Front half of a toy robot's left shoulder. The shoulder swings on the torso, and the arm spreads sideways from it; both are set by hand. Datum: swing axis at the torso's outer face.

- Torso: a front and a rear half that close round the shoulder's hub, 1.6 mm wall, 13.3 mm hole. Inside, 1.9 to 4.9 mm deep, a leaf spring presses 9.5 mm below the axis. The shoulder must click 24 times a turn.
- Fixed stops touch 12 mm from the axis: 20° above straight ahead with the arm 45° back, 31° below straight back with it 121° forward.
- Arm: pivot 18 mm outboard, fore and aft. Its head is 22.6 mm across with cheeks 6.6 mm ahead of the joint plane, a bearing face at 6.8 mm and a 4.3 mm pin to 10.8 mm. It spreads 3.5 to 49°.
- A rubber ring, 4.5 × 2 mm, on that pin must hold 31 N mm.
- The rear half meets it in the upright plane through the swing axis; one screw from behind.

150,000 a year.

The swing axis lies in the joint plane and the arm's pivot stands square to it, so each half can carry half of the hub and one socket for the arm's pins. The arm is trapped as the halves close, and each half leaves its mould in one pull. It is ABS with 1.6 mm walls.

The hub is a 13 mm journal with half of a 24-sided flange, 19 mm across flats. A tab on it reaches 12 mm from the axis and meets both stops.

A stout post, 11.6 mm across, comes in from the front wall and is bored for the arm's 4.3 mm pin. Round the bore is the ring's seat. It leaves 1.4 mm for the 2 mm cord, a squeeze of 30 %, because the thin shell gives way a little under the ring's push. I expect 45 to 65 N mm from it, still to be tested.

The shell is slotted outward and downward for the arm's head. A screw boss and a dowel hole face the rear half.

The part in build123d (millimetres):

```python
"""Left shoulder front."""

import math
from bisect import bisect
from functools import cache
from itertools import accumulate
from build123d import *

WALL = 1.6
DRAFT = math.tan(math.radians(0.7))
LEFT, RIGHT = SIDES = 1, -1
FRONT = 1
SCREW_D = 2.2
SCREW_L = 6.5
PILOT, CLEARANCE, WELL, BOSS, CUP = 1.6, 2.4, 4.6, 4.6, 7.2
GRIP, SPIGOT = 1.5, 0.8
SIDE_HINGE = 18


def spot(axis, p, h):
    """The point p of the plane across an axis, at h along it."""
    return Vector({"x": (h, p[0], p[1]), "y": (p[0], h, p[1]), "z": (p[0], p[1], h)}[axis])


def polar(r, angle, about=(0, 0)):
    return about[0] + r * math.cos(math.radians(angle)), about[1] + r * math.sin(math.radians(angle))


def rect(a0, a1, b0, b1, r=0):
    return [(a0, b0, r), (a1, b0, r), (a1, b1, r), (a0, b1, r)]


def inset(outline, by):
    """The outline of corners (a, b, radius) moved inward; by may give each side its own amount."""
    count, corners = len(outline), [Vector(p[0], p[1]) for p in outline]
    by = by if isinstance(by, list) else [by] * count
    hand = math.copysign(1, sum(corners[k - 1].cross(corners[k]).Z for k in range(count)))
    inward = [Vector(0, 0, hand).cross(corners[(k + 1) % count] - corners[k]).normalized() for k in range(count)]
    moved = []
    for k, p in enumerate(outline):
        m, n, d, e = inward[k - 1], inward[k], by[k - 1], by[k]
        turn, r = m.cross(n).Z, p[2] if len(p) > 2 else 0
        moved.append((p[0] + (d * n.Y - e * m.Y) / turn, p[1] + (e * m.X - d * n.X) / turn, r and max(r - math.copysign(1, turn * hand) * (d + e) / 2, 0.2)))
    return moved


def rim(axis, outline, h):
    """The outline as a wire at h, its corners rounded."""
    corners, ends, edges = [spot(axis, p, h) for p in outline], [], []
    for k, (p, c) in enumerate(zip(outline, corners)):
        a, b = (corners[k - 1] - c).normalized(), (corners[(k + 1) % len(corners)] - c).normalized()
        half, r = math.radians(a.get_angle(b)) / 2, p[2] if len(p) > 2 else 0
        ends.append((c + a * (r / math.tan(half)), c + (a + b).normalized() * (r / math.sin(half) - r), c + b * (r / math.tan(half)), r))
    for k, (start, middle, end, r) in enumerate(ends):
        edges += ([Edge.make_three_point_arc(start, middle, end)] if r else []) + [Edge.make_line(end, ends[(k + 1) % len(ends)][0])]
    return Wire(edges)


def prism(axis, outline, *levels):
    """The outline lofted through levels (h, inset)."""
    return Solid.make_loft([rim(axis, inset(outline, by), h) for h, by in levels], ruled=True)


def slab(axis, outline, root, tip, by=0.0):
    """A rib, pad or pocket that has the outline at its root and narrows by the draft to its tip."""
    return prism(axis, outline, (root, by), (tip, by + DRAFT * abs(tip - root)))


def plate(axis, outline, h0, h1):
    return Solid.extrude(Face(rim(axis, outline, h0)), spot(axis, (0, 0), h1 - h0))


def turned(axis, p, *steps):
    """A round feature through steps (h, diameter)."""
    points = [(steps[0][0], 0), *[s for s in steps if s[1]], (steps[-1][0], 0)]
    return Solid.revolve(Face(Wire.make_polygon([spot(axis, polar(d / 2, 50, p), h) for h, d in points])), 360, Axis(spot(axis, p, 0), spot(axis, (0, 0), 1)))


def post(axis, p, root, tip, d):
    """A drafted boss or core pin, d across at its tip."""
    return turned(axis, p, (root, d + 2 * DRAFT * abs(tip - root)), (tip, d))


def rod(axis, p, h0, h1, d):
    return turned(axis, p, (h0, d), (h1, d))


def capsule(a, b, d):
    r, run = d / 2, (Vector(b) - Vector(a)).length
    s = r * math.sqrt(0.5)
    side = Wire([Edge.make_three_point_arc((0, 0, -r), (s, 0, -s), (r, 0, 0)), Edge.make_line((r, 0, 0), (r, 0, run)), Edge.make_three_point_arc((r, 0, run), (s, 0, run + s), (0, 0, run + r)), Edge.make_line((0, 0, run + r), (0, 0, -r))])
    return Plane(a, z_dir=Vector(b) - Vector(a)) * Solid.revolve(Face(side), 360, Axis.Z)


def trimmed(solid, facets, by=0.0):
    """The solid cut back to facets (point, outward direction), each moved inward by so much."""
    for point, way in facets:
        way = Vector(way).normalized()
        solid = solid.split(Plane(Vector(point) - way * by, z_dir=way), keep=Keep.BOTTOM).solid()
    return solid


def cut(*tools):
    add(list(tools), mode=Mode.SUBTRACT)


def within(skin, *features):
    """Bosses and ribs, ended inside the wall."""
    return [s for feature in features for s in (feature & skin).solids()]


class Screw:
    """A tapping screw along an axis: its head bears at seat, its shank points way, and it clamps grip of the near piece."""

    def __init__(self, axis, p, seat, way, grip=GRIP):
        self.axis, self.p, self.seat, self.way, self.joint = axis, p, seat, way, seat + way * grip

    def place(self, side=LEFT):
        flip = lambda v: Vector(v.X, side * v.Y, v.Z)
        return Plane(flip(spot(self.axis, self.p, self.seat)), z_dir=flip(spot(self.axis, (0, 0), -self.way))).location

    def cup(self, root):
        return post(self.axis, self.p, root, self.joint + self.way * SPIGOT, CUP)

    def well(self, mouth):
        """The head's well, the clearance hole, and the socket that centres the boss."""
        wide, past = WELL + 2 * DRAFT * abs(self.seat - mouth), self.joint + self.way * (SPIGOT + 0.1)
        return turned(self.axis, self.p, (mouth, wide), (self.seat, WELL), (self.seat, CLEARANCE), (self.joint, CLEARANCE), (self.joint, BOSS + 0.15), (past, BOSS + 0.5))

    def hole(self):
        return rod(self.axis, self.p, self.seat - self.way * 0.5, self.joint + self.way * 0.5, CLEARANCE)

    def boss(self, root):
        return post(self.axis, self.p, root, self.joint, BOSS)

    def pilot(self, before=0.0):
        end, wide = self.seat + self.way * (SCREW_L + 0.7), PILOT + 2 * DRAFT * SCREW_L
        return turned(self.axis, self.p, (self.joint - self.way * (before + 0.01), SCREW_D), *[(self.joint, SCREW_D)] * bool(before), (self.joint + self.way * 0.3, wide), (end, PILOT))


def dowel(axis, p, joint, root, pin):
    """A post that ends at the joint in a pin, or in the pin's hole."""
    way = math.copysign(1, joint - root)
    stump = post(axis, p, root, joint, 4)
    return stump + turned(axis, p, (joint - way, 1.9), (joint + way * 1.6, 1.9), (joint + way * 2, 1.3)) if pin else stump - post(axis, p, joint + way * 0.1, joint - way * 2.6, 2)


def section(x, y0, y1, z0, z1, n, mid, slope, side):
    """Half an outline across X at x: y0 to y1 wide at mid, out to z1 or z0. n: 2 an ellipse, 6 nearly square. It leans in from mid by slope, the draft."""
    y, half, high = (y0 + y1) / 2, (y1 - y0) / 2, (z1 if side > 0 else z0) - mid
    lean = min(slope * abs(high), 0.6 * half)
    turns = [k * math.pi / 400 for k in range(401)]
    rise = [abs(math.sin(t)) ** (2 / n) if 0 < k < 400 else 0 for k, t in enumerate(turns)]
    fine = [(x, y + (half - lean * r) * math.copysign(abs(math.cos(t)) ** (2 / n), math.cos(t)), mid + high * r) for t, r in zip(turns, rise)]
    run = [0, *accumulate(math.dist(a, b) for a, b in zip(fine, fine[1:]))]
    spots = [(bisect(run, s := run[-1] * k / 12) - 1, s) for k in range(1, 12)]
    points = [fine[0], *(tuple(a + (b - a) * (s - run[i]) / (run[i + 1] - run[i]) for a, b in zip(fine[i], fine[i + 1])) for i, s in spots), fine[-1]]
    ways = [Vector(0, -lean, way * high).normalized() * (run[-1] / 12) for way in (1, -1)]
    return Wire([Edge.make_spline(points, ways, parameters=list(range(13)), scale=False), Edge.make_line((x, y0, mid), (x, y1, mid))])


def domed(row, depth):
    """Rows that close the end row over depth."""
    x, y0, y1, z0, z1, n, mid = row
    y = (y0 + y1) / 2
    return [(x - depth * (1 - math.sqrt(1 - f * f)), y + (y0 - y) * f, y + (y1 - y) * f, mid + (z0 - mid) * f, mid + (z1 - mid) * f, n, mid) for f in (1, 0.99, 0.97, 0.93, 0.87, 0.8, 0.7, 0.6, 0.5, 0.4, 0.3, 0.2, 0.1)]


def even(rows, count=18):
    """Rows at even steps, on curves that pass through the given ones and never overshoot them."""
    steps = [math.hypot(b[0] - a[0], max(abs(v - u) for u, v in zip(a[1:5], b[1:5]))) for a, b in zip(rows, rows[1:])]
    rates = [[(v - u) / h for u, v in zip(a, b)] for a, b, h in zip(rows, rows[1:], steps)]
    slopes = [rates[0], *([2 * p * q / (p + q) if p * q > 0 else 0 for p, q in zip(a, b)] for a, b in zip(rates, rates[1:])), rates[-1]]
    out = []
    for i in range(count):
        s, k = i * sum(steps) / (count - 1), 0
        while k < len(steps) - 1 and s > steps[k]:
            s, k = s - steps[k], k + 1
        t, h = s / steps[k], steps[k]
        out.append([(1 + 2 * t) * (1 - t) ** 2 * a + t * (1 - t) ** 2 * h * p + t * t * (3 - 2 * t) * b + t * t * (t - 1) * h * q for a, b, p, q in zip(rows[k], rows[k + 1], slopes[k], slopes[k + 1])])
    return out


def body(rows, side, at, wall=0.0, dome_depth=0):
    """The half on one side of a smooth solid along X through rows (x, y0, y1, z0, z1, n, mid); with wall, the room in it."""
    if wall:
        slope = lambda k, i: (rows[min(k + 1, len(rows) - 1)][i] - rows[max(k - 1, 0)][i]) / (rows[min(k + 1, len(rows) - 1)][0] - rows[max(k - 1, 0)][0])
        rows = [(r[0], *(r[i] + wall * math.hypot(1, slope(k, i)) * (1 if i % 2 else -1) for i in range(1, 5)), *r[5:]) for k, r in enumerate(rows)]
    if dome_depth:
        rows = rows[:-1] + domed((rows[-1][0] - wall, *rows[-1][1:]), dome_depth - wall)
    rows = [(*r[:6], r[6] - side * wall / 2) for r in even(rows)]
    near = [(rows[max(k - 1, 0)], rows[min(k + 1, len(rows) - 1)]) for k in range(len(rows))]
    steep = [min(math.hypot(1, max(abs(b[1] - a[1]), abs(b[2] - a[2])) / (b[0] - a[0])), 4) for a, b in near]
    return Solid.make_loft([at * section(*r, 2 * DRAFT * s, side) for r, s in zip(rows, steep)])


HUB_D, HUB_BORE, HUB_FLATS, HUB_SIDES, HUB_FLANGE = 13, 9.6, 19, 24, (-4.7, -2.1)
HUB_TAB = [(0, 8), (5, 7), (5, 10.9), (0, 12)]


def hub_half(half):
    """Journal, many-sided flange for the detent spring, and in the front half the tab that meets the stops."""
    flats = [polar(HUB_FLATS / 2 / math.cos(math.pi / HUB_SIDES), (k + 0.5) * 360 / HUB_SIDES) for k in range(HUB_SIDES)]
    flange = plate("y", flats, -6, -1) + plate("y", HUB_TAB, -6, -1)
    flange &= slab("x", rect(*HUB_FLANGE, -14, 14), 0, half * 12)
    return flange + (rod("y", (0, 0), -3, 1.2, HUB_D) & plate("x", rect(-6, 4, -9, 9), 0, half * 9))


POD = [(0, -13.6, 13.6, -16.6, 19, 2.7, 0), (7, -13.2, 13.2, -17, 19.6, 2.7, 0), (29.4, -11.9, 11.9, -15.8, 18, 2.7, 0)]
POD_DOME, POD_GAP, OUTWARD = 13.4, 0.15, Plane((0, 0, 0), x_dir=(0, 1, 0), z_dir=(1, 0, 0))
POD_SCREW = Screw("x", (7.2, -5.5), -4, FRONT)
POD_DOWEL = (4.4, 9.3)
HINGE_AT = (SIDE_HINGE, 0)
ARM_HEAD_X = 6.6
TRUNNION = (4.3, 10.8)
RING_CORD = 2
SHOULDER_RING = 4.5
SHOULDER_GAP = 1.4  # squeezes the cord by 30 %, as the shell gives way a little to the ring


@cache
def pod_skin(half, by=0.0):
    return trimmed(body(POD, half, OUTWARD, by, POD_DOME), [((0, POD_GAP, 0), (half * DRAFT, -1, 0))], by)


def pod_half(half):
    """Shoulder shell with half of its hub, the slot for the upper arm and a socket for its trunnion."""
    add(pod_skin(half))
    add(hub_half(half))
    add(capsule((half * 6, 15.5, 11.1), (half * 8.4, 15.5, 11.1), 3))  # the pip beside the slot
    cut(pod_skin(half, WALL), rod("y", (0, 0), -6, 3, HUB_BORE))
    cut(slab("x", [(12.2, 16), (12.2, 6), (11.5, -2), (11.5, -9), (7, -16), (34, -16), (34, 16)], -half, half * (ARM_HEAD_X + 0.4)))
    add(within(pod_skin(half, WALL / 2), post("x", HINGE_AT, half * 18, half * (ARM_HEAD_X + 0.22), 11.6)))
    cut(post("x", HINGE_AT, half * 6, half * (TRUNNION[1] + 0.4), TRUNNION[0] + 0.15), post("x", HINGE_AT, half * 6, 1 + half * 14.6, TRUNNION[0] - 0.2))


@cache
def make_shoulder_front_left():
    with BuildPart() as shell:
        pod_half(FRONT)
        cut(rod("x", HINGE_AT, 6, ARM_HEAD_X + 0.2 + SHOULDER_GAP, SHOULDER_RING + 2 * RING_CORD + 0.8))
        add(within(pod_skin(FRONT, WALL / 2) + rod("x", POD_SCREW.p, -4, 1, 6), POD_SCREW.boss(18)))
        add(within(pod_skin(FRONT, WALL / 2), dowel("x", POD_DOWEL, 0.02, 18, False)))
        cut(POD_SCREW.pilot())
    return shell.part


result = make_shoulder_front_left()
```
